- This shaft is the middle step of the gear train that rolls a robot's forearm: it carries an input gear and drives the forearm's wheel 8:1.
- Datum: front face of the rear bearing, positions forward along the shaft in mm.
- Rear bearing 15 x 28 x 7 at -7 to 0; front bearing the same, at 71 to 78.
- Input gear: 18 mm bore, hub from 8 to 23, keyway for a 3 x 3 x 12 key; it goes on from the rear.
- Forearm wheel: 112 teeth, module 1.5, profile shift -0.3, at 43 to 63, centre distance 94.5.
- Between hub and wheel, a neighbouring gear limits the room to 80 mm diameter.
- Peak torque 22.5 N m (180 N m at the forearm), up to 480 rpm, both ways, in oil.
- Yearly need: 1,500.

An 8:1 step on 112 teeth asks for 14, and so few are undercut unless shifted: the pinion gets +0.3, which the wheel's -0.3 balances at 94.5 mm. Its root is only 18.15 mm across, so the teeth are cut on the shaft itself. They are 22 mm wide, 1 mm more than the wheel's at each side.

The necks beside them are 17.5 mm, below the root, so the hob runs out freely. Torsion there is 21 MPa.

A 21 mm collar is the stop for the input gear, which is pressed on an 18.03 mm seat. The key takes 22.5 / 0.009 = 2.5 kN at most, with the press fit helping. The bearing seats are 15.01 mm, each with a shoulder, and the shaft, 85 mm long, ends flush with the bearings.

16MnCr5 is turned, key-seated, hobbed and case-hardened for the teeth; journals and gear seat are then ground.

The part in build123d (millimetres):

```python
"""Countershaft, forward along +z. The datum, the front face of the rear bearing, lies at z = 107."""

import functools
import math
from collections import namedtuple
from build123d import *

LEAD = 0.5  # lead-in chamfer
PRESS = 0.03  # a pressed shaft is so much over its hole
SNUG = 0.01  # a ball bearing's seat is so much tight, on the shaft and in the housing
SHIM = 1
KEY_DEPTH = {3: (1.8, 1.4), 4: (2.5, 1.8), 5: (3, 2.3), 6: (3.5, 2.8), 8: (4, 3.3)}  # DIN 6885: in the shaft, in the hub
PINION_THIN = 0.05
Spur = namedtuple("Spur", "module teeth shift thin phase", defaults=(0, PINION_THIN, 0))
COUNTER_PINION = Spur(1.5, 14, 0.3)
SIDES = {"+X": (1, 0, 0), "-X": (-1, 0, 0), "+Y": (0, 1, 0), "-Y": (0, -1, 0), "+Z": (0, 0, 1), "-Z": (0, 0, -1)}


def toward(side):
    """A side has a name, or is an angle from +X toward +Z."""
    return Vector(SIDES[side]) if side in SIDES else Vector(1, 0, 0).rotate(Axis.Y, -side)


def along(side, point=(0, 0, 0), turn=0):
    """A frame at the point with its z toward that side; its x is +X on the Y and Z sides and +Y on the others, then turned."""
    return Plane(origin=point, x_dir=SIDES["+X" if side in ("+Y", "-Y", "+Z", "-Z") else "+Y"], z_dir=toward(side)).location * Rot(0, 0, turn)


def polar(radius, degrees, centre=(0, 0)):
    return centre[0] + radius * math.cos(math.radians(degrees)), centre[1] + radius * math.sin(math.radians(degrees))


def half_section(corners):
    """The section (radius, height) that is revolved about z; a third number rounds that corner."""
    with BuildSketch(Plane.XZ) as section:
        Polygon(*[corner[:2] for corner in corners], align=None)
        for radius, height, blend in (corner for corner in corners if len(corner) > 2):
            fillet(section.vertices().sort_by_distance((radius, height, 0))[0], blend)
    return section.sketch


def stepped(start, outside, inside=(), lead=LEAD):
    """The section of a turned piece: (diameter, where it ends) outside and inside, with a chamfer on every free edge."""
    runs = []
    for steps in (outside, inside or [(0, outside[-1][1])]):
        ends = [start] + [end for _, end in steps]
        runs.append([(d / 2, z) for k, (d, _) in enumerate(steps) for z in ends[k:k + 2]])
    corners, section = runs[0] + runs[1][::-1], []
    for before, (r, z), after in zip(corners[-1:] + corners, corners, corners[1:] + corners[:1]):
        sides = math.dist(before, (r, z)), math.dist(after, (r, z))
        if r and min(sides) > 1.9 * lead and (r - before[0]) * (after[1] - z) > (z - before[1]) * (after[0] - r):
            section += [(r + (end[0] - r) * lead / side, z + (end[1] - z) * lead / side) for end, side in zip((before, after), sides)]
        else:
            section.append((r, z))
    return section


Facing = namedtuple("Facing", "side points width height top")
Pocket = namedtuple("Pocket", "side points width height radius top turn", defaults=(0,))
Seat = namedtuple("Seat", "side points d top fit island", defaults=(False, 0))
Trough = namedtuple("Trough", "side points circle width start sweep top")  # a round-ended slot along an arc about each point


def hole_section(holes):
    tip = lambda d, depth: [(0, -depth - d / 2 * math.tan(math.radians(20))), (d / 2, -depth)]
    if holes.thread:
        return tip(holes.d, holes.depth) + [(holes.d / 2, -holes.thread_depth), (holes.thread / 2, -holes.thread_depth), (holes.thread / 2, holes.top), (0, holes.top)]
    if holes.reamed:
        r = holes.d / 2
        return tip(holes.d - 0.3, holes.depth + 1) + [(r - 0.15, -holes.depth), (r, -holes.depth), (r, -LEAD), (r + LEAD, 0), (0, 0)]
    return tip(holes.d, holes.depth) + [(holes.d / 2, holes.top), (0, holes.top)]


def cutter(feature):
    """The metal that one feature takes away, about its own origin."""
    with BuildPart() as room:
        if isinstance(feature, Facing):
            Box(feature.width, feature.height, feature.top, align=(Align.CENTER, Align.CENTER, Align.MIN))
        elif isinstance(feature, Pocket):
            with BuildSketch():
                RectangleRounded(feature.width, feature.height, feature.radius, rotation=feature.turn)
            extrude(amount=feature.top)
        elif isinstance(feature, Trough):
            with BuildSketch():
                with BuildLine(mode=Mode.PRIVATE):
                    middle = CenterArc((0, 0), feature.circle / 2, feature.start, feature.sweep)
                SlotArc(middle, feature.width)
            extrude(amount=feature.top, dir=(0, 0, 1))
        elif isinstance(feature, Seat):
            r, inner, top = feature.d / 2, feature.island / 2, feature.top
            mouth = [(r, top - LEAD), (r + LEAD, top)] if feature.fit else [(r, top)]
            revolve(half_section([(inner, 0), (r, 0), *mouth, (inner, top)]), Axis.Z)
        else:
            revolve(half_section(hole_section(feature)), Axis.Z)
    return room.part


def machine(features):
    """Cuts the features, in their order, from the piece that is being built."""
    for feature in features.values():
        room = cutter(feature)
        add([along(feature.side, point) * room for point in feature.points], mode=Mode.SUBTRACT, clean=False)


ELBOW_FRONT = 172
GEAR_WALL = 107
SMALL_BEARING = (15, 28, 7)
COUNTER_FRONT = ELBOW_FRONT + 6  # rear face of the front bearing


def half_tooth(module, teeth, shift, thin, radius):
    """Half the angle that an involute tooth of 20 degrees fills at a radius."""
    angle = math.radians(20)
    involute = lambda a: math.tan(a) - a
    base = module * teeth / 2 * math.cos(angle)
    return (math.pi / 2 + 2 * shift * math.tan(angle) - thin / module) / teeth + involute(angle) - involute(math.acos(min(1, base / radius)))


def tip_d(gear):
    return gear.module * (gear.teeth + 2 + 2 * gear.shift)


@functools.cache
def tooth_gaps(gear):
    """The face between the teeth and a circle just outside them."""
    tip = tip_d(gear) / 2
    root = tip - 2.25 * gear.module
    radii = [root + (tip + 0.05 - root) * k / 8 for k in range(9)]
    flank = [(r, math.degrees(half_tooth(*gear[:4], r))) for r in radii]
    step = 360 / gear.teeth
    edges = []
    for k in range(gear.teeth):
        middle = (k + gear.phase) * step
        rising, falling = [polar(r, middle - a) for r, a in flank], [polar(r, middle + a) for r, a in flank[::-1]]
        edges += [Edge.make_spline([Vector(p) for p in rising]), Edge.make_line(rising[-1], falling[0]), Edge.make_spline([Vector(p) for p in falling]),
                  Edge.make_three_point_arc(falling[-1], polar(root, middle + step / 2), polar(root, middle + step - flank[0][1]))]
    return Face(Wire.make_circle(tip + 1), [Wire(edges)])


def cut_teeth(gear, z0, z1):
    extrude(Plane.XY.offset(z0) * tooth_gaps(gear), z1 - z0, dir=(0, 0, 1), mode=Mode.SUBTRACT, clean=False)


def cut_keyway(bore, key):
    """The broached keyway of a hub, toward +x."""
    Box(bore / 2 + KEY_DEPTH[key][1], key, 200, align=(Align.MIN, Align.CENTER, Align.CENTER), mode=Mode.SUBTRACT)


def key_seat(shaft, key, length, z):
    depth, width = KEY_DEPTH[key][0], key - 0.02  # P9: the key is pressed in
    return Pocket("+X", [(shaft / 2 - depth, 0, z)], width, length + 0.1, width / 2 - 0.001, depth + 0.1)


Blank = namedtuple("Blank", "gear teeth_from teeth_to section bore key", defaults=(0, 0))
GEAR_5_X, GEAR_6_X, WHEEL_4_X = 134, 115, 150
GEAR_5_HUB = WHEEL_4_X - SHIM - GEAR_5_X
COUNTERSHAFT_BLANK = Blank(COUNTER_PINION, 149, 171, stepped(GEAR_WALL - 7, [(15 + SNUG, GEAR_WALL), (18 + PRESS, GEAR_6_X + GEAR_5_HUB), (21, 134), (17.5, 149), (tip_d(COUNTER_PINION), 171), (17.5, COUNTER_FRONT), (15 + SNUG, COUNTER_FRONT + SMALL_BEARING[2])]))
COUNTERSHAFT_CUTS = {"key seat": key_seat(18, 3, 12, GEAR_6_X + GEAR_5_HUB / 2)}
CROSS_PIN = 3


def cut_pin_hole(z, d=CROSS_PIN):
    with Locations((0, 0, z)):
        Cylinder(d / 2, 60, rotation=(0, 90, 0), mode=Mode.SUBTRACT)


blank = COUNTERSHAFT_BLANK
cuts = COUNTERSHAFT_CUTS
pin_at = None

with BuildPart() as gear:
    revolve(half_section(blank.section), Axis.Z)
    if blank.key:
        cut_keyway(blank.bore, blank.key)
    if pin_at:
        cut_pin_hole(pin_at)
    machine(cuts or {})
    cut_teeth(*blank[:3])

result = gear.part
```
